An aluminium machine base is earthed through one ring lug, and this screw clamps the lug to it. The base has a bare spot face 9.5 mm in diameter, sunk 0.5 mm into its side, with an M4 thread 7 mm deep from that seat. On the seat lie a serrated washer, the 0.5 mm lug and a second serrated washer; each washer is 8 mm across and 0.8 mm thick when squeezed. The joint must hold through machine vibration in a dry hall, and be undone with a hand key. One goes into each of 500 machines a year.

Nothing here calls for a special screw. A standard ISO 7380 button-head M4 x 8 in stainless steel, cold-headed, does the job and won't rust on the bare contact.
- The stack is 0.8 + 0.5 + 0.8 = 2.1 mm. That leaves 5.9 mm in the thread, about eight turns, and 1.1 mm before the screw would reach the end of the 7 mm thread.
- The head is 7.6 mm across, so it presses on nearly the whole 8 mm washer.
- It is 2.2 mm high and domed. With the stack it stands 3.8 mm out of the base's side and has no edge to catch a sleeve or a cable.
- A 2.5 mm hexagon socket takes a hand key.

The part in OpenSCAD (millimetres):

```openscad
// Earth screw.

$fn = 96;

size = 4;
length = 8;
tip = 0.12 * size;

// button head: diameter, height, key
d = 7.6;
high = 2.2;
key = 2.5;
depth = 0.65 * high;

eps = 0.01;

module outline() {
    polygon([
        // shank
        [0, -length],
        [size / 2 - tip, -length],
        [size / 2, tip - length],
        [size / 2, 0],
        // head
        [d / 2, 0],
        [d / 2, 0.15 * high],
        [0.45 * d, 0.45 * high],
        [0.35 * d, 0.78 * high],
        [0.22 * d, high],
        [0, high]
    ]);
}

module hex_socket() {
    translate([0, 0, high - depth])
        cylinder(r = key / 2 / cos(30), h = depth + eps, $fn = 6);
}

difference() {
    rotate_extrude() outline();
    hex_socket();
}
```
